The rotor shaft of a 20 N m stepper motor; 6,000 a year. Stations are in mm from the mounting face, positive toward the coupling.

- Coupling: 19 mm bore, shaft out to +39, key 6 x 6 x 30 ending 0.5 from the tip. Up to 200 N across the tip.
- Seal lip for a 20 mm shaft, between -3.3 and +3.7.
- Bearing 6204 (20 mm bore), -21 to -7, put on from the front and retained there by a 1.2 mm ring. A loose spacer fills -29 to -21.
- Rotor cores, 24.04 mm bore, -193 to -29, bonded on from the rear. Between them lie magnets magnetised along the axis. Each core has a tab 5.9 wide and 1.5 high, which sets its angle.
- A spacer from -193.5 to -201, then bearing 6203 (17 mm bore) to -213.
- A 16 mm hole in the rear shield, to -222.5.
- Encoder hub, 8.02 mm bore, -223 to -232, with a set screw at -229.3.

Magnets sit round this shaft between north and south cores, so a magnetic steel would short them. It is 303 stainless, turned from bar, with its seats ground between centres to keep them true to each other.

Diameters fall both ways from the 24 mm core seat, so everything slides on from its own end. The front journal is 20.01 mm, tight in the bearing. The seal's track is 19.9 mm, so the bearing passes without scratching it. A 19 mm groove takes the retaining ring.

The core keyway is 6 mm wide and 1.8 mm deep. Its floor lies 10.2 mm from the axis, just above the front journal, so the cutter runs out without marking it.

The output keyway is 3.5 mm deep and open at the end. It leaves a 15.5 mm core, where 20 N m makes about 27 MPa. Behind, a 12 mm neck clears the shield's hole, and the 8 mm stub has a flat for the set screw.

The part in build123d (millimetres):

```python
"""Shaft. z = 0 is the mounting face."""

import math
from build123d import *

SEAL_ID = 20
FRONT_BEARING = (20, 47, 14, 28.6)  # 6204: bore, outside, width, inner ring
FRONT_BEARING_Z = -7
SHAFT_GROOVE_D, SHAFT_GROOVE_W = 19, 1.3
REAR_BEARING = (17, 40, 12, 24.4)  # 6203
STACK_FRONT_Z = -29
CORE_SEAT_D, CORE_SEAT_REAR_Z = 24, -193.5
CORE_KEYWAY_DEPTH = 1.8
SHAFT_D, SHAFT_OUT = 19, 39
SHAFT_STEP_Z, SHAFT_CHAMFER = 5.2, 0.5
KEY_W, KEY_H, KEY_L = 6, 6, 30  # DIN 6885 A
KEYWAY_DEPTH, KEY_SET_BACK = 3.5, 0.5
KEYWAY_W = KEY_W - 0.03  # P9: the key is tight between its flanks
CENTRE_D, CENTRE_CONE_D, CENTRE_DEPTH = 1.6, 3.35, 4  # DIN 332 A
JOURNAL_FIT = 0.01  # tight in the bearings
SEAL_TRACK_D = SEAL_ID - 0.1  # the front bearing passes over it without touching
NECK_D, NECK_Z = 12, -213.5
STUB_D, STUB_Z = 8, -222
SHAFT_END_Z = -231.5
STUB_FLAT_DEPTH, STUB_FLAT_L = 0.5, 6


def slope(angle):
    return math.tan(math.radians(angle))


KEY_FROM = SHAFT_OUT - KEY_SET_BACK - KEY_L


def half_section(*points, rounds=()):
    """A closed outline of (radius, z) for revolving; rounds: (radius, z, fillet) of corners to round."""
    with BuildSketch(Plane.XZ) as section:
        with BuildLine():
            Polyline(*points, close=True)
        make_face()
        for r, z, size in rounds:
            fillet(section.vertices().sort_by_distance((r, z, 0))[0], size)
    return section.sketch


FRONT_JOURNAL, REAR_JOURNAL = FRONT_BEARING[0] + JOURNAL_FIT, REAR_BEARING[0] + JOURNAL_FIT
SHAFT_STEPS = [(STUB_D, STUB_Z), (NECK_D, NECK_Z), (REAR_JOURNAL, CORE_SEAT_REAR_Z), (CORE_SEAT_D, STACK_FRONT_Z),
               (FRONT_JOURNAL, FRONT_BEARING_Z + SHAFT_GROOVE_W), (SEAL_TRACK_D, SHAFT_STEP_Z), (SHAFT_D, SHAFT_OUT)]


def shaft_outline():
    """(radius, z) from the rear end to the front end, with a lead-in at each step."""
    c = SHAFT_CHAMFER
    points = [(STUB_D / 2 - c, SHAFT_END_Z), (STUB_D / 2, SHAFT_END_Z + c)]
    for (d, z), (next_d, _) in zip(SHAFT_STEPS, SHAFT_STEPS[1:]):
        if next_d > d:
            points += [(d / 2, z), (next_d / 2 - c, z), (next_d / 2, z + c)]
        else:
            points += [(d / 2, z - c), *[(d / 2 - c, z)] * (d - next_d > 3 * c), (next_d / 2, z)]
    return points + [(SHAFT_D / 2, SHAFT_OUT - c), (SHAFT_D / 2 - c, SHAFT_OUT)]


cone = (CENTRE_CONE_D - CENTRE_D) / 2 / slope(30)
centre = [(CENTRE_CONE_D / 2, 0), (CENTRE_D / 2, cone), (CENTRE_D / 2, CENTRE_DEPTH), (0, CENTRE_DEPTH + CENTRE_D / 2 * slope(31))]
with BuildPart() as shaft:
    revolve(half_section(*[(r, SHAFT_END_Z + deep) for r, deep in reversed(centre)], *shaft_outline(),
                         *[(r, SHAFT_OUT - deep) for r, deep in centre]), Axis.Z)
    # Circlip groove in front of the locating bearing
    with BuildSketch(Plane.XY.offset(FRONT_BEARING_Z)):
        Circle(CORE_SEAT_D / 2)
        Circle(SHAFT_GROOVE_D / 2, mode=Mode.SUBTRACT)
    extrude(amount=SHAFT_GROOVE_W, mode=Mode.SUBTRACT)
    # Output keyway, open to the end
    with BuildSketch(Plane((0, SHAFT_D / 2 - KEYWAY_DEPTH, 0), x_dir=(0, 0, 1), z_dir=(0, 1, 0))):
        with Locations((KEY_FROM, 0)):
            SlotOverall(KEY_L + KEY_W, KEYWAY_W, align=(Align.MIN, Align.CENTER))
    extrude(amount=KEY_H, mode=Mode.SUBTRACT)
    # Keyway that drives and clocks the cores, and the flat for the encoder hub's set screw
    with Locations((0, CORE_SEAT_D / 2 - CORE_KEYWAY_DEPTH, CORE_SEAT_REAR_Z)):
        Box(KEY_W, KEY_H, STACK_FRONT_Z - CORE_SEAT_REAR_Z, align=(Align.CENTER, Align.MIN, Align.MIN), mode=Mode.SUBTRACT)
    with Locations((0, STUB_D / 2 - STUB_FLAT_DEPTH, SHAFT_END_Z)):
        Box(STUB_D, STUB_D, STUB_FLAT_L, align=(Align.CENTER, Align.MIN, Align.MIN), mode=Mode.SUBTRACT)

result = shaft.part
```
